Inside an instrument's tower, loose hoses and wires must not reach a moving lift. Design the wall between them. Datum: the lift screw's axis and the top of the lower block; x points to the front.

- Lower block: rear face at x = -27, M3 threads at y = ±32, height -5.
- Upper block: underside at height 306, M3 threads at x = -26, y = ±38.
- Moving parts reach back to x = -15.4; a fixed gas tube runs behind, from x = -19.5.
- Tower: 91 mm wide inside.
- Under the upper block hang a sensor (x = -25 to 0, y = 10.5 to 17.5, down to height 294) and a tube nut (9.2 mm across corners, axis at x = -28, y = 0, down to 296). Both must stay free.
- No load but the hoses' own push. Dry air.
- Yearly need: 200.

Only 4.1 mm is free between the moving screw heads and the gas tube, so the wall has to be thin and flat. Steel sheet of 1 mm, laser-cut, bent and zinc-plated, fits. Its front face lies at x = -17: 1.6 mm behind the moving parts. Its rear face is 1.5 mm ahead of the tube.

Three bends bring it to its fixings. At the bottom a short ledge steps back over the lower block to a flange on that block's rear face. At the top a 16 mm flange turns back under the upper block. Each flange has two 3.4 mm holes; the lower screws enter from behind, the upper ones from below.

The sheet is 88 mm wide and nearly fills the tower. One notch, from y = -8 to 20 and down to height 292, passes both the sensor and the tube nut.

The model, in build123d:

```python
"""Partition. Keeps hoses and leads away from slider, lead screw and coupling. Its notch passes the home sensor and the outlet's tube nut. The top of the lower block, the brief's zero height, is at z = 159 here."""

from build123d import *

UP = (0, 0, 1)
DOWN = (0, 0, -1)
FRONT = (1, 0, 0)
REAR = (-1, 0, 0)
RIGHT = (0, 1, 0)
BOTH = (-1, 1)
UNDER = (Align.CENTER, Align.CENTER, Align.MAX)


def at(x, y, z, way=UP):
    """A place on a face, whose own z points out of that face."""
    return Location(Plane((x, y, z), x_dir=RIGHT if way[0] else FRONT, z_dir=way))


def lifted(places, by):
    return [place * Pos(0, 0, by) for place in places]


THIN = 1
CLEAR = {3: 3.4, 4: 4.5, 5: 5.5, 6: 6.6, 8: 8.2, 10: 10.2}
MOTOR_BLOCK_Z = 149
MOTOR_BLOCK_T = 10
MOTOR_BLOCK_REAR = -27
TOP_BLOCK_Z = 465
BLOCK_W = 88
MOTOR_BLOCK_TOP = MOTOR_BLOCK_Z + MOTOR_BLOCK_T
PARTITION_X = -17
PARTITION_FLANGE = 16
PARTITION_NOTCH = (-8, 20)
PARTITION_NOTCH_Z = 451
PARTITION_LOW_SCREWS = [at(MOTOR_BLOCK_REAR, s * 32, MOTOR_BLOCK_Z + MOTOR_BLOCK_T / 2, REAR) for s in BOTH]
PARTITION_TOP_SCREWS = [at(-26, s * 38, TOP_BLOCK_Z, DOWN) for s in BOTH]


def block(xs, ys, zs, mode=Mode.ADD):
    xs, ys, zs = sorted(xs), sorted(ys), sorted(zs)
    with Locations((xs[0], ys[0], zs[0])):
        Box(xs[1] - xs[0], ys[1] - ys[0], zs[1] - zs[0], align=Align.MIN, mode=mode)


def across(width):
    return -width / 2, width / 2


def holes(places, d, depth):
    with Locations(*places):
        Cylinder(d / 2, depth, align=UNDER, mode=Mode.SUBTRACT)


def folded(plane, outside, gauge, span):
    """Bent sheet: one face runs through the corners, with the metal on its left; it reaches over span along the plane's normal."""
    corners = [Vector(p) for p in outside]
    inward = [(b - a).normalized().rotate(Axis.Z, 90) * gauge for a, b in zip(corners, corners[1:])]
    inside = [p + before + after for p, before, after in zip(corners, [Vector(), *inward], [*inward, Vector()])]
    with BuildSketch(plane.offset(min(span))) as section:
        with BuildLine():
            for skin, side in ((corners, 1), (inside, -1)):
                start = skin[0]
                for before, corner, after in zip(skin, skin[1:], skin[2:]):
                    radius = 2 * gauge if side * (corner - before).cross(after - corner).Z > 0 else gauge
                    enter, leave = (corner + (p - corner).normalized() * radius for p in (before, after))
                    Line(start, enter)
                    TangentArc(enter, leave, tangent=corner - enter)
                    start = leave
                Line(start, skin[-1])
            Line(corners[0], inside[0])
            Line(corners[-1], inside[-1])
        make_face()
    extrude(section.sketch, max(span) - min(span), dir=plane.z_dir)


PARTITION_SCREWS = lifted(PARTITION_LOW_SCREWS + PARTITION_TOP_SCREWS, THIN)

ledge, edge = MOTOR_BLOCK_TOP + THIN, PARTITION_X - PARTITION_FLANGE
with BuildPart() as partition:
    folded(Plane.XZ, [(MOTOR_BLOCK_REAR, MOTOR_BLOCK_Z), (MOTOR_BLOCK_REAR, ledge), (PARTITION_X, ledge), (PARTITION_X, TOP_BLOCK_Z), (edge, TOP_BLOCK_Z)], THIN, across(BLOCK_W))
    block((edge, PARTITION_X), PARTITION_NOTCH, (PARTITION_NOTCH_Z, TOP_BLOCK_Z), Mode.SUBTRACT)
    holes(PARTITION_SCREWS, CLEAR[3], THIN)

result = partition.part
```
